This piece closes the rear of a bicycle shed's base and holds the foot of the rear wall. Datum: mid-length of the wall, top of the slab, and the wall's outer face.

- The wall is thin ribbed sheet. The inner faces of its lands lie 10.3 mm inward and its lower edge is 17 above the slab. ST4.2 tapping screws come from outside at 0, ±200, ±400 and ±600, 23.5 high.
- Corner plates lie on the slab from ±538 outward, starting 16 inward, or 11 along their upright flanges. These flanges screw to this piece's inner side at ±548 and ±578, 23.5 high.
- Corner posts cover its ends on the wall's outer plane, with screws at ±626, 6 high.
- Two bicycle uprights screw on from inside at ±176 and ±224, 23.5 high.
- The side rails leave 1,265 mm between them.
- Wind puts 240 N along it, inward or outward.
- Rain runs down the wall. 20,000 a year.

The piece has to back the wall's lands, keep water outside and resist a sideways load between corner plates. Galvanised strip, 0.8 mm, punched and roll-formed, does this in one open section 1,264 mm long.

A 14 mm upright leg stands behind the lands. Below it a ledge steps out at 16 mm, 1 under the sheet's edge, to the wall's outer plane, where the corner posts bear. Water therefore runs down the outside.

A 35 mm foot lies on the slab and gives sideways stiffness. Over the 1,096 mm between the nearest corner screws, 240 N gives 240 x 1,096 / 8 = 32,900 N·mm. On a section modulus of about 240 mm³ that is some 140 MPa: acceptable, with little in hand.

The foot is cut back beyond ±536 to clear the corner plates. All 17 holes are 3 mm pilots, in which the screws form their own thread.

The model, in FreeCAD:

```python
"""Rear base rail: x runs inward from the wall's outer face, y up from the slab and z along the wall."""

import FreeCAD as App
import Part
from FreeCAD import Vector

SKIN = 0.3
FRAME = 0.8  # thickness of the strip
PILOT = 3
PITCH = 100
RIB = 10
LEDGE = RIB + SKIN
WALL_X = 644  # over the crests
INNER_X = WALL_X - LEDGE - FRAME  # inside the rails
BASE_H, BASE_LEDGE, BASE_FOOT, BASE_SCREW_Z = 30, 16, 35, 23.5
REAR_RAIL_END = 632
POST_SCREW = 19
FOOT_SCREW_Z = 6
GUSSET = 95
GUSSET_HOLES = (55, 85)
RACK_X = 200
UPRIGHT_SCREW = 24
BASE_RAIL = [(LEDGE, BASE_H), (LEDGE, BASE_LEDGE), (0, BASE_LEDGE), (0, 0), (BASE_FOOT, 0)]
INNER_FACE = [
    (BASE_FOOT, FRAME),
    (FRAME, FRAME),
    (FRAME, BASE_LEDGE - FRAME),
    (LEDGE + FRAME, BASE_LEDGE - FRAME),
    (LEDGE + FRAME, BASE_H),
]

SIDES = (-1, 1)

REAR_LANDS = range(-600, 601, 2 * PITCH)
REAR_FOOT = [(BASE_SCREW_Z, u) for u in REAR_LANDS]
GUSSET_SCREWS = [(BASE_SCREW_Z, s * (INNER_X - d)) for s in SIDES for d in GUSSET_HOLES]
POST_FOOT = [(FOOT_SCREW_Z, s * (WALL_X + FRAME - POST_SCREW)) for s in SIDES]
UPRIGHT_SCREWS = [(BASE_SCREW_Z, s * RACK_X + t * UPRIGHT_SCREW) for s in SIDES for t in SIDES]


def bends(shape, *corners):
    """Selects the long edges at these corners of the section."""
    return [
        min(shape.Edges, key=lambda e: e.CenterOfMass.distanceToPoint(Vector(x, y, 0)))
        for x, y in corners
    ]


def punch(x, spots, d):
    """Holes through the upright web whose outer face is at x."""
    return [
        Part.makeCylinder(d / 2, FRAME + 2, Vector(x - 1, y, z), Vector(1, 0, 0))
        for y, z in spots
    ]


# The strip, formed to its section
section = [Vector(x, y, -REAR_RAIL_END) for x, y in BASE_RAIL + INNER_FACE]
rail = Part.Face(Part.makePolygon(section + section[:1])).extrude(Vector(0, 0, 2 * REAR_RAIL_END))
rail = rail.makeFillet(2 * FRAME, bends(rail, BASE_RAIL[2], BASE_RAIL[3], INNER_FACE[3]))
rail = rail.makeFillet(FRAME, bends(rail, BASE_RAIL[1], INNER_FACE[1], INNER_FACE[2]))

# The foot is cut back where the gussets lie.
notch_start, notch_end = INNER_X - GUSSET - 2, REAR_RAIL_END + 1
for z in (-notch_end, notch_start):
    rail = rail.cut(
        Part.makeBox(BASE_FOOT + 1 - LEDGE, 3, notch_end - notch_start, Vector(LEDGE, -1, z))
    )

rail = rail.cut(punch(LEDGE, REAR_FOOT + GUSSET_SCREWS + UPRIGHT_SCREWS, PILOT))
rail = rail.cut(punch(0, POST_FOOT, PILOT))

result = rail
Part.show(result)
```
